Close the wearer's side of a right hip drive. Datum: hip axis, x forward, y up, depth from the mounting plate's inner face toward the wearer.

- Plate: teardrop, R43.5 on the axis, R8.5 at (-72, 75), R10.5 at (-70, 48); tongue rearward between y 46 and 74, its inner face sloping 36° toward the wearer from x -66.3, so that it crosses the rear rim (x -82) at depth 11.4.
- Four 6 mm posts end at depth 12: (14.4, 30.8), (-30.8, -14.4), (-54.9, 55.7), (-25.9, 46.4). M3 belt screws enter the last three.
- Belt stiffener: 1.5 mm thick, at depth 15.5, 7.5 mm holes on those three, up to 150 N each. It rises to y 111 and curves at R52 behind x -60.
- 2.9 mm screws pass the plate at (-46.5, 6), (-12.4, 45.2), (-60.3, 66.3).
- The leg's arm, 29 mm wide, swings from straight down 120° forward and 30° back, at depth 0.4 to 5.6; its hub reaches 9.3, its sensor 13.2. A ring on the arm, R41.8 outside and down to depth 8.5, turns with it inside the shell and screens the arm's opening.

The wearer's hip presses on it. Rain must drain. 2,000 a year.

The shell has to locate the belt, stay off a moving arm and let water out. It is a PC-ABS moulding with 2 mm walls, since one tool can form all of this at 2,000 a year.

A tub follows the plate's teardrop, and its rebated rim fits round the plate's edge with 0.3 mm of play. Raised seats meet the four posts, so hip pressure goes into the plate. Ribs stiffen the floor between them and stop 0.95 mm short of the arm's hub.

Three 7 mm spigots, 1.5 mm tall, stand in the stiffener's holes and take the belt's shear. The rim is cut away over 204°: the arm's 150° of travel, its width and a margin. The same slot drains the shell.

Screw heads sink into 6 mm wells with 1.8 mm floors. A hollow wing, 9 mm high, carries the shell up and back behind the stiffener. Its inner corners are rounded to about 1 mm.

CAD program (FreeCAD, mm):

```python
"""Inner shell right. The origin is on the hip axis, in the flat face toward the wearer; x is forward, y up, and z points away from the wearer, so the brief's depth is 15.5 - z."""

import math
import FreeCAD as App
import Part
from FreeCAD import Vector


def polar(r, angle):
    return r * math.cos(math.radians(angle)), r * math.sin(math.radians(angle))


def slope(angle):
    return math.tan(math.radians(angle))


FLEXION = 120
EXTENSION = 30
WALL, DRAFT = 2, 1.5
COVE_R = WALL / 2
CLEAR = {2: 2.2, 2.5: 2.7, 3: 3.2, 4: 4.3}  # clearance holes
TEARDROP = [(0, 0, 45), (-72, 75, 10), (-70, 48, 12)]  # round end, tip and heel: x, height, radius
SHOULDER_SAG = 2.5
TAIL_ANGLE = 49  # the teardrop's centre line, back from upright
SEAM_W = 16.5
SLOT_W = 8.6
FOOT_BEVEL = (4, 3.5)
SLOT_FROM, SLOT_TO = -146, 58
SKIRT_T = 1.2
FLOOR_RIBS, FLOOR_RIB_W, FLOOR_RIB_END = (-20, -15, 15, 20), 5.3, 46  # across the teardrop's centre line
FLOOR_COVE = [(6.3, 1.6), (3.3, 3), (WALL, 5.8)]  # inside the foot's bevel: in from the outline, and off the body face
CORNER_X, CORNER_R = -60, 52  # the body face turns round the wearer's back
WING_RIM = [(-1, 41), (-12, 58), (-21, 74), (-34, 89), (-55, 102), (-78, 113), (-94, 115), (-103, 108), (-105, 96), (-101, 85), (-88, 81), (-60, 64), (-25, 43)]
WING_CREST = [(-15, 49), (-21, 56), (-30, 64), (-43, 74), (-60, 85), (-80, 98), (-92, 105), (-99, 103), (-101, 96), (-98, 89), (-87, 86), (-59, 69), (-27, 50)]
WING_EDGE, WING_H = 4, 9
WING_ROOT = (0.535, 0.707)  # the wing's roof meets the teardrop between these shares of the way round it
SHELL_SCREWS = [(39, 26), (39, -26), (89, -10.5)]  # along and across the teardrop's centre line
STIFFENER_T = 1.5
SPIGOT_D = 7
BLADE_B = 29
CHASSIS_T = 4
CHASSIS_W = 19.5
UNDER_W = CHASSIS_W - CHASSIS_T
CASE_R = 42
BUMPER_R = 34
BUMPER_D = 8
STOP_POST = (6, 12)
OVERRUN = 2
TAIL_POSTS = [(78, -6), (50, -18)]  # along and across the teardrop's centre line
BUMPER_LEAD = OVERRUN + math.degrees(math.asin((BLADE_B + BUMPER_D) / 2 / BUMPER_R))
BUMPERS = [polar(BUMPER_R, FLEXION + BUMPER_LEAD - 90), polar(BUMPER_R, -EXTENSION - BUMPER_LEAD - 90)]
BEND_X = -71
FRAME_Z = 60
TONGUE_ANGLE = 36
TONGUE_B = 28
TONGUE_T = 6
ROOT_R = 2
SIN, COS = polar(1, TONGUE_ANGLE)[::-1]


def outline(corners):
    """A flat face through corners (x, y) or (x, y, radius)."""
    points = [Vector(*c[:2]) for c in corners]
    bends = []
    for k, corner in enumerate(corners):
        tip = points[k]
        if len(corner) > 2 and corner[2]:
            radius = corner[2]
            back = (points[k - 1] - tip).normalize()
            ahead = (points[(k + 1) % len(points)] - tip).normalize()
            half = back.getAngle(ahead) / 2
            start = tip + back * (radius / math.tan(half))
            end = tip + ahead * (radius / math.tan(half))
            middle = tip + (back + ahead).normalize() * (radius / math.sin(half) - radius)
            bends.append((start, middle, end))
        else:
            bends.append((tip,))
    edges = []
    for k, bend in enumerate(bends):
        edges.append(Part.LineSegment(bends[k - 1][-1], bend[0]).toShape())
        if len(bend) > 1:
            edges.append(Part.Arc(*bend).toShape())
    return Part.Face(Part.Wire(edges))


def inset(corners, by):
    """Anticlockwise corners (x, y), with every side moved inward."""
    points, moved = [Vector(*c) for c in corners], []
    for k, p in enumerate(points):
        a = (p - points[k - 1]).normalize()
        b = (points[(k + 1) % len(points)] - p).normalize()
        share = by / (1 + a.dot(b))
        moved.append((p.x - (a.y + b.y) * share, p.y + (a.x + b.x) * share))
    return moved


def oblong(x0, x1, y0, y1):
    return [(x0, y0), (x1, y0), (x1, y1), (x0, y1)]


def turned(profile):
    """A solid of revolution about Z through (radius, z)."""
    face = outline(profile).rotated(Vector(), Vector(1, 0, 0), 90)
    return face.revolve(Vector(), Vector(0, 0, 1), 360)


def peg(d, z0, z1, draft=0.0):
    """A round boss or core pin, d across at z0, that widens toward z1 by its draft."""
    height, base, axis = abs(z1 - z0), Vector(0, 0, z0), Vector(0, 0, z1 - z0)
    if draft:
        return Part.makeCone(d / 2, d / 2 + height * slope(draft), height, base, axis)
    return Part.makeCylinder(d / 2, height, base, axis)


def slab(corners, z0, z1, draft=0.0):
    """An outline extruded from z0 to z1, narrowing by its draft."""
    if draft:
        ends = [(corners, z0), (inset(corners, abs(z1 - z0) * slope(draft)), z1)]
        return Part.makeLoft([Part.makePolygon([Vector(x, y, z) for x, y in ring + ring[:1]]) for ring, z in ends], True, True)
    return outline(corners).translated(Vector(0, 0, z0)).extrude(Vector(0, 0, z1 - z0))


def placed(shape, places):
    """Copies of a shape at places (x, y)."""
    return [shape.translated(Vector(x, y, 0)) for x, y in places]


def in_tail(along, across):
    """A place given along and across the right teardrop's centre line."""
    p = App.Rotation(Vector(0, 0, 1), 90 + TAIL_ANGLE).multVec(Vector(along, across, 0))
    return p.x, p.y


POSTS = BUMPERS + [in_tail(*p) for p in TAIL_POSTS]
BELT_SCREWS = POSTS[1:]


def tangents(circles):
    """The outward direction of the straight from each circle of a teardrop to the next."""
    pairs = zip(circles, circles[1:] + circles[:1])
    return [math.degrees(math.atan2(b[1] - a[1], b[0] - a[0]) - math.acos((a[2] - b[2]) / math.dist(a[:2], b[:2]))) for a, b in pairs]


def teardrop(circles, less=0.0):
    """Points round a teardrop."""
    normals, points = tangents(circles), []
    on = lambda k, angle: Vector(*circles[k % 3][:2]) + Vector(*polar(circles[k % 3][2] - less, angle))
    for k, (arc_steps, line_steps) in enumerate(((14, 14), (4, 4), (2, 10))):
        sweep = (normals[k] - normals[k - 1]) % 360
        points += [on(k, normals[k - 1] + sweep * i / arc_steps) for i in range(arc_steps)]
        start, end = on(k, normals[k]), on(k + 1, normals[k])
        sag = Vector(*polar(-SHOULDER_SAG * (k == 0), normals[k]))
        points += [start + (end - start) * f + sag * math.sin(math.pi * f) for f in (i / line_steps for i in range(line_steps))]
    return points


def closed_curve(loop):
    curve = Part.BSplineCurve()
    curve.interpolate(Points=[Vector(p) for p in loop], PeriodicFlag=True, Parameters=[float(i) for i in range(len(loop) + 1)])
    return Part.Wire([curve.toShape()])


def lofted(loops):
    """A solid ruled through closed loops of points; the first and the last are flat."""
    return Part.makeLoft([closed_curve(loop) for loop in loops], True, True)


def body_w(x, off=0.0):
    """Height of the housing's body face."""
    return math.sqrt((CORNER_R + off) ** 2 - min(x - CORNER_X, 0) ** 2) - CORNER_R


def curled(x, top, radius):
    """All that lies under a face which is flat at top and curls down behind x."""
    corners = [(90, top), (x - radius, top, radius), (x - radius, -radius - 20), (90, -radius - 20)]
    return slab(corners, -160, 90).rotated(Vector(), Vector(1, 0, 0), 90)


def waist_side(off):
    return curled(CORNER_X, off, CORNER_R + off)


def tub(wall=0.0):
    """The teardrop drawn down from the seam to the body face, which it meets in a bevel; with a wall, so much smaller."""
    lean, less = (-0.2, 0.9 * wall) if wall else (0.2, 0)
    foot = [(p.x, p.y, body_w(p.x, wall - 0.4)) for p in teardrop(TEARDROP, FOOT_BEVEL[0] + less / 2)]
    knee = [(p.x, p.y, body_w(p.x, FOOT_BEVEL[1] + wall / 2)) for p in teardrop(TEARDROP, less - lean)]
    seam = [(p.x, p.y, SEAM_W + wall / 2) for p in teardrop(TEARDROP, less)]
    return lofted([[(x, y, -15) for x, y, _ in foot], foot, knee, seam]).cut(waist_side(wall))


def tub_room():
    """The inside of the tub: its floor runs up into the wall in a cove"""
    cove = [[(p.x, p.y, body_w(p.x, off)) for p in teardrop(TEARDROP, less)] for less, off in FLOOR_COVE]
    wires = [closed_curve(loop) for loop in ([(x, y, -15) for x, y, _ in cove[0]], *cove, [(p.x, p.y, SEAM_W + WALL / 2) for p in teardrop(TEARDROP, 0.9 * WALL)])]
    sides = [Part.makeLoft(span, False, False, False, 8).Faces[0] for span in (wires[:2], wires[1:-1], wires[-2:])]
    skin = Part.makeCompound([Part.Face(wires[0]), *sides, Part.Face(wires[-1])])
    skin.sewShape()
    return Part.Solid(skin.Shells[0]).cut(waist_side(WALL))


def wing_body(wall=0.0):
    """The raised wing that carries the inner shell up to the belt's top, or with a wall the hollow under it."""
    rim, crest = [Vector(*p) for p in WING_RIM], [Vector(*p) for p in WING_CREST]
    toward = lambda by: [p + (q - p).normalize() * by for p, q in zip(rim, crest)]
    loops = [[(p.x, p.y, -40) for p in toward(1)], [(p.x, p.y, body_w(p.x, WING_EDGE - wall)) for p in toward(wall)],
             [(p.x, p.y, body_w(p.x, WING_H - 0.15 - wall)) for p in crest], [(p.x, p.y, SEAM_W) for p in crest]]
    return lofted(loops).common(waist_side(WING_H - wall)).cut(waist_side(-wall))


def wing_root(out, off, count=25):
    """Points along the root of the wing's roof, so far outside the teardrop and off the body face."""
    seam, (first, last) = closed_curve(teardrop(TEARDROP)).Edges[0], WING_ROOT
    spots = []
    for k in range(count):
        u = seam.getParameterByLength(seam.Length * (first + (last - first) * k / (count - 1)))
        along = seam.tangentAt(u)
        spots.append(seam.valueAt(u) + Vector(along.y, -along.x, 0) * out)
    return [Vector(p.x, p.y, body_w(p.x, off)) for p in spots]


def wing_cove():
    """A bead that rounds the corner under the wing's roof"""
    roof = WING_H - WALL
    rails = [wing_root(out * COVE_R, roof + up * COVE_R) for out, up in ((0.05, -0.95), (0.4, -0.25), (1.1, 0.1), (-0.3, 0.4))]
    wires = [Part.Wire([Part.Arc(a, b, c).toShape(), Part.makeLine(c, back), Part.makeLine(back, a)]) for a, b, c, back in zip(*rails)]
    return Part.makeLoft(wires, True, False, False, 8)


def rebate(floor):
    """The step for the mounting plate's edge in the shell's rim."""
    mouth = SEAM_W + math.copysign(1, SEAM_W - floor)
    return lofted([[(p.x, p.y, w) for p in teardrop(TEARDROP, SKIRT_T + (abs(w - mouth) - 1) * slope(DRAFT))] for w in (mouth, floor)])


WELL_D, WELL_WALL, WELL_FLOOR = 6, 1.3, 1.8
TAIL_END = TEARDROP[2][0] - TEARDROP[2][2]


def make_inner_shell_right():
    low, high = FRAME_Z - TONGUE_B / 2 - 0.4, FRAME_Z + TONGUE_B / 2 + 0.4
    under_tongue = CHASSIS_W - (BEND_X - TAIL_END + 1.6) * SIN / COS - TONGUE_T / COS
    well_r = WELL_D / 2 + WELL_WALL
    shell_screws = [in_tail(*p) for p in SHELL_SCREWS]
    core = tub(WALL / 2)

    wing = wing_body().cut(wing_body(WALL)).cut(core)
    wing = wing.cut(placed(peg(WELL_D + 1.5, -2, SEAM_W), shell_screws))
    wing = wing.cut(placed(peg(SPIGOT_D - WALL, -2, WALL), BELT_SCREWS))

    ribs = [slab([in_tail(x, y) for x, y in oblong(-CASE_R, FLOOR_RIB_END, across - 0.7, across + 0.7)], WALL / 2 + 0.5, FLOOR_RIB_W, 1).common(core)
            for across in FLOOR_RIBS]

    part = tub().cut(tub_room()).cut(rebate(UNDER_W - 0.1))
    part = part.fuse(ribs)
    part = part.fuse(placed(peg(STOP_POST[0], UNDER_W - STOP_POST[1], WALL / 2, DRAFT), POSTS))
    part = part.fuse(placed(peg(SPIGOT_D, -STIFFENER_T, WALL / 2, DRAFT), BELT_SCREWS))
    part = part.cut(placed(peg(CLEAR[3], -STIFFENER_T, SLOT_W), BELT_SCREWS))
    # the arm's slot, which also drains the housing
    part = part.cut(slab([(0, 0), polar(70, SLOT_FROM), (0, -80), (80, -40), polar(70, SLOT_TO)], SEAM_W + 1, SLOT_W, 3))
    tongue = slab([(low, under_tongue), (high, under_tongue), (high + ROOT_R, SEAM_W + 1), (low - ROOT_R, SEAM_W + 1)], TAIL_END - 2, TAIL_END + 4)
    part = part.cut(tongue.rotated(Vector(), Vector(1, 1, 1), 120))
    well = turned([(0, UNDER_W), (well_r, UNDER_W), (well_r + 0.2, WALL + 0.2, WELL_WALL / 2), (well_r + 1.4, WALL - 0.4), (0, WALL - 0.4)])
    part = part.fuse(placed(well, shell_screws))
    part = part.cut(placed(peg(WELL_D, UNDER_W - WELL_FLOOR, -2, 0.8), shell_screws))
    part = part.cut(placed(peg(CLEAR[3], UNDER_W - WELL_FLOOR, UNDER_W), shell_screws))
    part = part.fuse(wing).removeSplitter()
    root = Part.Vertex(wing_root(0, WING_H, 3)[1])
    part = part.makeFillet(COVE_R, [min(part.Edges, key=lambda e: e.distToShape(root)[0])])
    return part.fuse(wing_cove()).removeSplitter()


result = make_inner_shell_right()
Part.show(result)
```
